A rocking shell in a pool cleaner leaks at its two sides, and this strip closes one of them. Measured from the shell's middle plane, the strip lies in a slot with its floor at 26 mm and its mouth at 33.5, while the chamber wall stands at 36.3 mm at the top of the arc and leans inward by 0.8° going up. The slot is 2.4 mm wide and follows a half circle of 29.8 mm mean radius, with straight legs 5.2 mm long. About 1.25 kPa of water pressure behind the strip pushes it outward, and grit must be able to push it back by 1.5 mm. It rubs on the wall at 8 double strokes a second in chlorinated water. With two in each cleaner, 40,000 are needed a year.

With well under 1 N of water pressure to move it, the strip must slide freely, so it is a loose acetal moulding with no spring. It is 2 mm thick in a 2.4 mm slot, and its legs are 5 mm long, so the slot's ends carry its tips.

At the top of the arc it is 8.6 mm wide, from 27.5 to 36.1 mm off the middle plane. That leaves 0.2 mm to the wall, 1.5 mm behind it for grit, and 6 mm inside the slot to guide it. The outer edge slopes by 0.8° to lie flat on the leaning wall. The sides taper slightly toward that edge, so the mould parts at the back edge and leaves no flash where the strip rubs.

The part in FreeCAD (millimetres):

```python
"""Side seal. Arc-shaped strip that the water presses out against the chamber's wall."""

from math import radians, tan
import FreeCAD as App
import Part
from FreeCAD import Vector

CORE_DRAFT = 0.6
SHELL_DROP = 38
SEAL_R = 29.8
SEAL_T = 2
SEAL_LEG = 5
SEAL_IN, SEAL_OUT, SEAL_SLOPE = 27.5, 36.1, 0.8  # its outer edge follows the wall's draft


def slope(run, angle):
    return run * tan(radians(angle))


def arch(x, r_in, r_out, leg):
    """An upturned U about the shell's centre, across the axle."""
    knee = lambda r, s: Vector(x, s * r, -SHELL_DROP)
    foot = lambda r, s: Vector(x, s * r, -SHELL_DROP - leg)
    top = lambda r: Vector(x, 0, r - SHELL_DROP)
    inner = Part.Arc(knee(r_in, -1), top(r_in), knee(r_in, 1)).toShape()
    outer = Part.Arc(knee(r_out, 1), top(r_out), knee(r_out, -1)).toShape()
    right = Part.makePolygon([knee(r_in, 1), foot(r_in, 1), foot(r_out, 1), knee(r_out, 1)])
    left = Part.makePolygon([knee(r_out, -1), foot(r_out, -1), foot(r_in, -1), knee(r_in, -1)])
    return Part.Wire([inner] + right.Edges + [outer] + left.Edges)


depth = SEAL_OUT - SEAL_IN + 1
seal = Part.makeLoft([arch(SEAL_IN + x, SEAL_R - SEAL_T / 2 + d, SEAL_R + SEAL_T / 2 - d, SEAL_LEG - d) for x, d in ((0, 0), (depth, slope(depth, CORE_DRAFT)))], True, True)

wall = App.Placement(Vector(SEAL_OUT, 0, SEAL_R - SHELL_DROP), App.Rotation(Vector(0, 0, 1), Vector(1, 0, slope(1, SEAL_SLOPE))))
seal = seal.cut(Part.makeBox(100, 100, 10, Vector(-50, -50, 0)).transformed(wall.toMatrix()))

result = seal
Part.show(result)
```
